A cast wheel with a 6 mm web and a 54 mm bore is to be mounted on a 22 mm shaft with a 6 x 6 mm key, 32 long, and must come off without disturbing the shaft. With the web's lower face as zero, the shaft's shoulder lies 27 mm below and a ring nut, 44 mm across its contact face, presses 19 above; three M6 screws come down through the web on an 84 mm circle. Between 20 and 28 below, the part passes through a plate that leaves 56 mm of free diameter. Torque reaches 70 N m in either direction, the tyre adds up to 1,000 N sideways, and 500 are made a year.

The hub turns a keyed shaft seat into a flat face for the wheel. It is C45, turned from a sawn slug, because key and threads both want good steel; the keyway is broached and the part blackened.

A flange of 98 x 8 mm backs the web and holds the three M6 threads, with 7 mm from their centres to its edge. Above it a pilot of 53.96 mm centres the wheel. Below, the neck is only 44 mm, which leaves 6 mm all round in the plate's opening.

The whole length of 46 mm is clamped between shoulder and nut, so the hub can't rock on the shaft. At 70 N m the key sees 70 / 0.011 = 6.4 kN. On the 2.5 mm that stand out of the shaft, over 26 mm of straight key, that is 98 MPa.

The model, in build123d:

```python
"""Wheel hub. z = 0 is the flange's face, on which the wheel's web lies."""

from build123d import *

HUB_D, HUB_UP = 54, 19
HUB_FLANGE_D, HUB_FLANGE, HUB_NECK_D, HUB_DOWN = 98, 8, 44, 27
HUB_SCREW_R, HUB_SCREW_ANGLE = 42, 8
SHAFT_D = 22
HUB_KEY = (6, 6, 32, 3.5)
KEY_ROOM = 0.3


def outline(points, plane=Plane.XY):
    """A closed sketch through corners (u, v) or (u, v, radius)."""
    with BuildSketch(plane) as sketch:
        Polygon(*[p[:2] for p in points], align=None)
        for p in points:
            if len(p) > 2:
                fillet(sketch.vertices().sort_by_distance((p[0], p[1], 0))[0], p[2])
    return sketch.sketch


def section(points):
    """The half section (radius, z) of a round piece."""
    return outline(points, Plane.XZ)


bore, pilot, flange, neck = SHAFT_D / 2, HUB_D / 2 - 0.02, HUB_FLANGE_D / 2, HUB_NECK_D / 2
with BuildPart() as part:
    revolve(section([(bore + 1.2, -HUB_DOWN), (neck - 0.5, -HUB_DOWN), (neck, 0.5 - HUB_DOWN), (neck, -HUB_FLANGE, 2), (flange - 0.5, -HUB_FLANGE),
                     (flange, 0.5 - HUB_FLANGE), (flange, -0.5), (flange - 0.5, 0), (pilot, 0, 0.6), (pilot, HUB_UP - 1), (pilot - 1, HUB_UP),
                     (bore + 0.5, HUB_UP), (bore, HUB_UP - 0.5), (bore, 1.2 - HUB_DOWN)]))
    Box(HUB_KEY[0], bore - HUB_KEY[3] + HUB_KEY[1] + KEY_ROOM, 2 * HUB_DOWN, align=(Align.CENTER, Align.MIN, Align.CENTER), mode=Mode.SUBTRACT)
    with PolarLocations(HUB_SCREW_R, 3, HUB_SCREW_ANGLE):
        Hole(3)  # M6

result = part.part
```
